When a robot drives under a cart, rollers in pairs steer the cart's keel between them; this is one roller. The keel is a steel tube, 50 mm wide with 4 mm corner radii, and its underside passes 17 mm above the robot's top plate. The roller's upright axis is 43 mm from the keel's middle. Each side should have 1.5 to 3 mm of play.

It turns on a shoulder screw, 10 mm in diameter with 30 mm of shoulder, standing on a 1.6 mm washer. Two flanged bushes go into it, one from each end: 12 mm outside, 9 mm long over all, with flanges 18 mm wide and 1 mm thick. The keel may press with an estimated 330 N. Dusty indoor floor; six in each robot, 6,000 a year.

From axis to keel there are 18 mm. A 32 mm roller leaves 2 mm of play, and 32 mm is a bar size, so the outside needs no turning beyond a chamfer. At 6,000 a year it comes off the bar in one chucking: face, chamfer, bore, part off.

The length follows from the shoulder: 30 mm less two flanges and 0.3 mm of end play gives 27.7 mm. One straight 12 mm bore suits both bushes, and both its mouths have a chamfer of 1 mm at 45 degrees. Sharp mouths would scrape the bushes on their way in, and the bend under each flange would ride on the edge, hold the flange off the face and eat into the 0.3 mm of end play. The lower chamfer is cut from inside the bore before parting off, still in the same chucking.

The 2 mm chamfer is at the top. Below it and above the keel's rounded corner, about 7 mm of flat side remains in contact. That is near the upper bush, which takes most of the push: 330 N on 10 x 9 mm is about 4 MPa.

S235 is hard enough for a slow roll against painted tube. Zinc plating keeps rust away.

The part in build123d (millimetres):

```python
"""Keel guide. A roller, upright about its axis; z = 0 is its lower face, 2.6 above the robot's top plate."""

from build123d import *

ROLLER_BUSH = (10, 12, 9, 18)
KEEL_GUIDE_D = 32
ROLLER_SHOULDER = 30


def outline(corners, plane=Plane.XY):
    """A polygon of (u, v) or (u, v, radius) corners."""
    if sum(a[0] * b[1] - a[1] * b[0] for a, b in zip(corners, [*corners[1:], corners[0]])) < 0:
        corners = corners[::-1]
    with BuildSketch(plane) as sketch:
        Polygon(*[c[:2] for c in corners], align=None)
        for u, v, radius in (c for c in corners if len(c) == 3):
            fillet(sketch.vertices().sort_by_distance((u, v, 0))[0], radius)
    return sketch.sketch


def turned(profile, mode=Mode.ADD):
    """A profile of (radius, z) corners, revolved about z."""
    revolve(outline(profile, Plane.XZ), Axis.Z, mode=mode)


KEEL_GUIDE_H = ROLLER_SHOULDER - 2.3  # between the flanges of its bushes, with 0.3 of end play
KEEL_GUIDE_PROFILE = [(0, 0), (KEEL_GUIDE_D / 2, 0), (KEEL_GUIDE_D / 2, KEEL_GUIDE_H - 2), (KEEL_GUIDE_D / 2 - 2, KEEL_GUIDE_H), (0, KEEL_GUIDE_H)]

with BuildPart() as guide:
    turned(KEEL_GUIDE_PROFILE)
    Hole(ROLLER_BUSH[1] / 2)
    chamfer(guide.edges().filter_by(GeomType.CIRCLE).group_by(SortBy.RADIUS)[0], 1)  # leads the bushes in, and clears the bend under their flanges

result = guide.part
```
